The floating bumper of a pallet robot hangs from four rubber mounts, and at each one a bracket must tie together the mount, the bumper's lower pan and its outer shell. Take x outward along the robot, y sideways from the mount and z from the floor. The mount is at x 628, with an M6 thread and its end face at z 27. The pan's floor lies at z 24 and climbs at 32° from x 668; a 14 mm hole in it under the mount takes the head of the mount's screw. The shell's inner face is at x 696 at z 42 and leans in by 2°. An M4 screw comes up through the pan at y -27, and another at y 40 holds a steel switch target on the bracket; two of the corners are mirrored. A collision can put 340 N on one bracket. 600 a year.

Steel of 3 mm just fills the gap between pan and mount, and two bends bring it from the pan's floor to the shell. The foot lies on the floor, a middle part climbs at 35°, and a leg stands parallel to the shell up to z 72, with 0.2 mm left for adhesive. Foot and leg are both bonding faces, so the shell hangs on the bracket and not on the pan alone.

The bracket is 96 mm wide. With 340 N at the very top of the leg the bend sees 340 x 46.5 / (96 x 3² / 6) = 110 MPa, which S235 stands.

The holes for the pan's screw and the target are repeated on both sides of the mount's hole, so one piece fits all four corners. It is laser cut, bent, tapped M4 and zinc plated.

The part in CadQuery (millimetres):

```python
"""Striker. A steel shoe that hangs on a rubber mount, and carries the pan by its foot, the shell by its leg, and the target.
A shift of about 6.5 any way opens its switch, and one of 10 takes the target right out from under it."""

import math
import cadquery as cq

CLEAR = {3: 3.4, 4: 4.5, 5: 5.5, 6: 6.6, 8: 9, 10: 11}  # clearance holes to ISO 273
LENGTH = 1400
BUMPER_BOTTOM = 20
BUMPER_SEAM = 42
BUMPER_DRAFT = 2
SHELL_WALL = 4
BOND = 0.2
MOUNT_X = 628
MOUNT_Y = 255
SWITCH_Y, STRIKER_SCREW_Y, STRIKER_L, STRIKER_T = 295, 228, 96, 3
STRIKER_HEEL, STRIKER_KNEE, STRIKER_RISE, STRIKER_TOP = 611, 665, 35, 72  # it lies on the pan's floor, climbs its slope and stands behind the shell's band
STRIKER_Z = BUMPER_BOTTOM + SHELL_WALL


def tan(angle):
    return math.tan(math.radians(angle))


def beside(points, distance):
    """The line at a distance to the left of another, with sharp corners and square ends."""
    angles = [math.atan2(z2 - z1, x2 - x1) for (x1, z1), (x2, z2) in zip(points, points[1:])]
    line = []
    for (x, z), a, b in zip(points, angles[:1] + angles, angles + angles[-1:]):
        reach, middle = distance / math.cos((b - a) / 2), (a + b) / 2
        line.append((x - reach * math.sin(middle), z + reach * math.cos(middle)))
    return line


def folded(points, thick, width, bend=1):
    """A sheet bent upwards about its middle line; bend is the inside radius in thicknesses."""
    inside, outside = beside(points, thick / 2), beside(points, -thick / 2)
    sheet = cq.Workplane("XZ").polyline(inside + outside[::-1]).close().extrude(width / 2, both=True)
    for line, radius in [(inside, bend * thick), (outside, (bend + 1) * thick)]:
        for x, z in line[1:-1]:
            sheet = sheet.edges(cq.selectors.NearestToPointSelector((x, 0, z))).fillet(radius)
    return sheet


STRIKER_SCREW, TARGET = STRIKER_SCREW_Y - MOUNT_Y, SWITCH_Y - MOUNT_Y

foot = STRIKER_Z + STRIKER_T / 2
leg = lambda z: LENGTH / 2 - SHELL_WALL - BOND - STRIKER_T / 2 - (z - BUMPER_SEAM) * tan(BUMPER_DRAFT)
bend = foot + (leg(BUMPER_SEAM) - STRIKER_KNEE) * tan(STRIKER_RISE)

part = folded(
    [(STRIKER_HEEL, foot), (STRIKER_KNEE, foot), (leg(bend), bend), (leg(STRIKER_TOP), STRIKER_TOP)],
    STRIKER_T,
    STRIKER_L,
)
part = part.edges("|Z").fillet(6)  # the heel's corners

# its holes are alike at both ends, so it fits all four corners
result = (
    part.copyWorkplane(cq.Workplane("XY", origin=(MOUNT_X, 0, STRIKER_Z)))
    .pushPoints([(0, 0)])
    .circle(CLEAR[6] / 2)
    .cutBlind(STRIKER_T)
    .pushPoints([(0, STRIKER_SCREW), (0, -STRIKER_SCREW)])
    .circle(4 / 2)
    .cutBlind(STRIKER_T)
    .pushPoints([(0, TARGET), (0, -TARGET)])
    .circle(CLEAR[4] / 2)
    .cutBlind(STRIKER_T)
)
```
